Our ball-shaped robot for children wears a soft name tag that hangs out of the seam between its two shells.

Inside the rear shell stands a round post, 3.2 mm across; take its axis as datum. The ball's surface is 7.5 mm outward from there. On the way the tag passes through a slot 15.6 mm wide and 1.1 mm high, which the other shell closes from above during assembly. The post is the only thing to fix it to, and there is free room for 10 mm behind it.

We want at least 18 mm of tag showing, with room for a printed name. Children will pull it: it has to hold 70 N straight outward, and it must have no hard or fraying edges. We need 3,000 a year.

I use polyester ribbon 0.3 mm thick, folded double so that the visible end is a soft fold instead of a cut edge. It is cut hot on a steel-rule die, which seals the edges against fraying, then folded over a heated blade.

Both tails have a 3.1 mm eye and hook over the post. The eyes are slightly smaller than the post, so they stretch on and stay put until the shells close. Behind the eye 7 mm of ribbon remains against tearing out.

The ribbon is 15 mm wide through the slot. At the eyes the two plies leave 2 x 11.9 x 0.3 = 7.1 mm², so 70 N is about 10 MPa; near the fold, where they are 8.5 mm wide, it is 14 MPa. Tearing at the eye is the real risk and wants a pull test.

Outside, 21 mm shows, tapering to 8.5 mm at the fold. The fold is 1.2 mm thick, but in the slot the two soft plies press together to 0.6 mm. The slot's 1.1 mm therefore doesn't grip them, and the post takes the whole pull.

The part in FreeCAD (millimetres):

```python
"""Tag. A ribbon folded double; both tails hook on the post."""

import FreeCAD as App
import Part
from FreeCAD import Vector

TAG_W, TAG_TIP_W, TAG_T = 15, 8.5, 0.3
TAG_TAPER_R, TAG_TIP_R = 86, 101
TAG_TAIL_R = 64
TAG_POST_R = 72.5
TAG_HOLE_D = 3.1
TAG_FOLD_R = 0.3


def tag_outline():
    """One ply, from the tail to the fold, along +x from the ball's centre."""
    fold = TAG_TIP_R - TAG_FOLD_R - TAG_T
    return [(fold, TAG_W / 2), (TAG_TAIL_R, TAG_W / 2), (TAG_TAIL_R, -TAG_W / 2), (TAG_TAPER_R, -TAG_W / 2), (fold - 2, TAG_W / 2 - TAG_TIP_W), (fold, TAG_W / 2 - TAG_TIP_W)]


plies = []
for z in (TAG_FOLD_R, -TAG_FOLD_R - TAG_T):
    points = [Vector(x, y, z) for x, y in tag_outline()]
    ply = Part.Face(Part.makePolygon(points + points[:1])).extrude(Vector(0, 0, TAG_T))
    hole = Part.makeCylinder(TAG_HOLE_D / 2, TAG_T, Vector(TAG_POST_R, 0, z))
    plies.append(ply.cut(hole))

x, y = tag_outline()[0]
inner, outer = TAG_FOLD_R, TAG_FOLD_R + TAG_T
bend = Part.Wire([
    Part.Arc(Vector(x, y, outer), Vector(x + outer, y, 0), Vector(x, y, -outer)).toShape(),
    Part.LineSegment(Vector(x, y, -outer), Vector(x, y, -inner)).toShape(),
    Part.Arc(Vector(x, y, -inner), Vector(x + inner, y, 0), Vector(x, y, inner)).toShape(),
    Part.LineSegment(Vector(x, y, inner), Vector(x, y, outer)).toShape(),
])
bend = Part.Face(bend).extrude(Vector(0, -TAG_TIP_W, 0))

result = bend.multiFuse(plies).removeSplitter()
Part.show(result)
```
